- Upright member along each long edge of a sanding machine's side door. It carries the door's dust seal and backs up the sheet.
- Door: a pan of 1.52 mm sheet, 910 mm wide and 1,020 mm high, with edges folded back 19 mm.
- Depths count from the door's outer face. The housing's sealing face lies at 22 mm when the door is shut.
- Seal: self-adhesive foam strip, 10 mm wide and 6.35 mm thick when free, to be squeezed by about a quarter.
- Ends: meet the horizontal members at the top and bottom of the door, which are 982.2 mm apart.
- Room across the door: 27.8 mm when it is shut, from the folded edge to the door switch, which stands out from the housing. The switch's magnet, on the door, is 56.8 mm from that edge.
- Load: the latch draws the door onto the foam; the door is opened by hand every day.
- Unheated shop full of fine wood dust.
- 600 a year, four to a machine.

The seal needs a flat land 10 mm wide at the right depth. The door's folded edge is only 1.52 mm thick, so it can't carry the strip.

- **Section:** 15.875 mm square tube, laid on the inside of the sheet. It leaves 22 − 1.52 − 15.875 = 4.605 mm for the foam, which is squeezed by (6.35 − 4.605) / 6.35 = 27%. Between its rounded corners the side is flat for 11 mm, enough for the strip.
- **Wall:** 1.2 mm. The post weighs about 0.5 kg, where a solid bar would weigh 1.9 kg and hang on the door's hinges.
- **Length:** 982.2 mm, cut square, so that it fits between the horizontal members. It is welded to the sheet.
- **Material and process:** S235 tube welds readily to the door. Sawing is the only shaping it needs. It is powder-coated with the door, which also covers the welds.

The model, in FreeCAD:

```python
"""Side door post."""

import FreeCAD as App
import Part
from FreeCAD import Vector

SHEET = 1.52
SIDE_DOOR_W = 910
SIDE_DOOR_H = 1020
DOOR_TUBE = 15.875
DOOR_TUBE_WALL = 1.2
SIDE_FRAME = (SIDE_DOOR_W - 4 * SHEET, SIDE_DOOR_H - 4 * SHEET)


def pad(width, height, radius, length):
    """Rectangle with rounded corners, extruded along Y and centred on the origin."""
    box = Part.makeBox(width, length, height, Vector(-width / 2, -length / 2, -height / 2))
    corners = [e for e in box.Edges if abs(e.CenterOfMass.y) < 1e-6]
    return box.makeFillet(radius, corners)


def make_tube(width, height, wall, length):
    outer = pad(width, height, 2 * wall, length)
    inner = pad(width - 2 * wall, height - 2 * wall, wall, length)
    return outer.cut(inner)


result = make_tube(DOOR_TUBE, DOOR_TUBE, DOOR_TUBE_WALL, SIDE_FRAME[1] - 2 * DOOR_TUBE)
Part.show(result)
```
